On a drone's folding arm, a spring-loaded index plunger must pin the arm in its raised and folded positions, and this part holds the plunger beside the hinge. Its datum is the hinge pin's centre on the flat outer face of a fork 50 mm wide. The pin is a 6 mm shoulder screw with a 55 mm shoulder, which passes through fork and part before its washer and nut. The fork offers one M4 thread 12.25 mm inboard of the pin and 20 mm above it. The plunger has an M10x1 thread 7 mm long and must stand 18 mm straight outboard of the pin, beyond the fork's end. The arm's own weight turns the hinge with about 6 N m. It lives outdoors; 1,600 are needed yearly.

Three points fix the part: the pin, one screw and the plunger. A flat plate joins them with the least metal, so its outline is that triangle grown by 8.5 mm with round corners.

Thickness follows from the pin. Its shoulder is 5 mm longer than the fork is wide, so a 4.76 mm plate fills the space and leaves 0.24 mm for the hinge to turn freely. The same thickness gives the M10x1 thread nearly five turns.

The arm's 6 N m acts 18 mm from the pin, so the plunger pushes on the plate with about 330 N. The pin and the M4 screw together stop the plate from turning. At the plunger 3.5 mm of metal remains round the thread.

I use 6061-T6, laser-cut and anodised. The 6.1 mm pin hole and the plunger's thread are made in one jig, because their distance decides whether the plunger finds its hole in the arm.

The model, in CadQuery:

```python
"""Lock plate. Its inner face lies on the fork at z = 0; x runs outboard and y up, and the hinge pin's centre is at (8, -17)."""

import math

import cadquery as cq

CLEAR = {3: 3.4, 4: 4.5, 5: 5.5}
PLUNGER_D = 10
PIVOT_X, PIVOT_Z, PIVOT_D = 8, -17, 6
STOP_WEB = 8.5
LOCK_R = 18
LOCK_FOLD = 84
LOCK_T = 4.76
LOCK_RIM = 8.5
LOCK_SCREW = (-STOP_WEB / 2, 3)

LOCK_HOLES = [
    (
        round(PIVOT_X + LOCK_R * math.cos(math.radians(turn)), 3),
        round(PIVOT_Z + LOCK_R * math.sin(math.radians(turn)), 3),
    )
    for turn in (0, LOCK_FOLD)
]  # x, y of the arm's two holes while it is raised; the plunger stands over the first

plate = (
    cq.Workplane("XY")
    .polyline([(PIVOT_X, PIVOT_Z), LOCK_HOLES[0], LOCK_SCREW])
    .close()
    .offset2D(LOCK_RIM)
    .extrude(LOCK_T)
    .faces(">Z")
    .workplane(origin=(0, 0, 0))
    .pushPoints([LOCK_SCREW])
    .hole(CLEAR[4])
    .pushPoints([(PIVOT_X, PIVOT_Z)])
    .hole(PIVOT_D + 0.1)
    .pushPoints([LOCK_HOLES[0]])
    .hole(PLUNGER_D)
)

result = plate
```
